- Two clips, 90 mm apart, hold a switch's loose handle flat on the roof of its case in transit. The fitter pulls it out by hand.
- Handle: steel, 5 mm thick, about 0.6 kg. One long edge slides in under both clips; the arm lies on the roof.
- Roof: painted steel sheet with an M6 weld nut for each clip. The screw has a 12 mm head and comes from above.
- Datum: the screw's axis and the roof's face. The handle's edge should stop about 25 mm from the axis.
- Hold: at least 10 N down on the arm from each clip, so that it does not rattle.
- Indoors, after transport by road.
- 800 a year.

The clip must open 5 mm, press, and come back, so it is a leaf of 301 stainless spring strip, 13 x 0.6 mm. The strip is laser-cut and, for 800 a year, bent in simple form tools on a small press, and being stainless it needs no coating.

From the screw the leaf rises over a 10 mm hump, dips to the roof, and turns up again. The dip, about 41.5 mm from the screw, does the pressing. The 5 mm arm lifts it by 5 mm. Measured from the edge of the screw head, 35.5 mm away, the force is 3 x 190,000 x 0.234 x 5 / 35.5³ = about 15 N. Bending at the screw head is 15 x 35.5 / 0.78 = 680 MPa, which spring-hard strip takes and mild steel does not.

The end turns up to 12 mm above the roof, so the handle's edge finds its way in. The rising side of the hump stops that edge about 24 mm from the screw, with the dip about 17 mm in on the arm.

The screw hole is 6.8 mm.

CAD program (FreeCAD, mm):

```python
"""Handle clip."""

import FreeCAD as App
import Part
from FreeCAD import Vector

CLEAR = 6.8
CLIP_T = 0.6


def folded(points, lo, hi, t, r):
    """Bent sheet from lo to hi along y. The (x, z) points follow one face; the metal lies to their left."""
    near = [Vector(x, lo, z) for x, z in points]
    left = [Vector(a.z - b.z, 0, b.x - a.x).normalize() for a, b in zip(near, near[1:])]

    def face_line(offset):
        """Edges of the sheet's face at this offset from the points, with its two end points."""
        first = start = near[0] + left[0] * offset
        edges = []
        for p, m, n in zip(near[1:], left, left[1:]):
            # the bend's centre lies on the side the sheet turns to
            to_centre = t + r if m.cross(n).y < 0 else -r
            centre = p + (m + n) * (to_centre / (1 + m.dot(n)))
            a, mid, b = [centre + v * (offset - to_centre) for v in (m, (m + n).normalize(), n)]
            edges.append(Part.LineSegment(start, a).toShape())
            edges.append(Part.Arc(a, mid, b).toShape())
            start = b
        last = near[-1] + left[-1] * offset
        edges.append(Part.LineSegment(start, last).toShape())
        return edges, first, last

    near_edges, near_first, near_last = face_line(0)
    far_edges, far_first, far_last = face_line(t)
    edges = near_edges + [Part.LineSegment(near_last, far_last).toShape()]
    edges += far_edges[::-1] + [Part.LineSegment(far_first, near_first).toShape()]
    section = Part.Face(Part.Wire(edges))
    return section.extrude(Vector(0, hi - lo, 0))


piece = folded([(-8, 0), (11, 0), (24, 3.5), (28, 10), (35, 10), (41, -2.9), (52, 12)], -6.5, 6.5, CLIP_T, 2.5)
piece = piece.cut(Part.makeCylinder(CLEAR / 2, 3 * CLIP_T, Vector(0, 0, -CLIP_T)))

result = piece
Part.show(result)
```
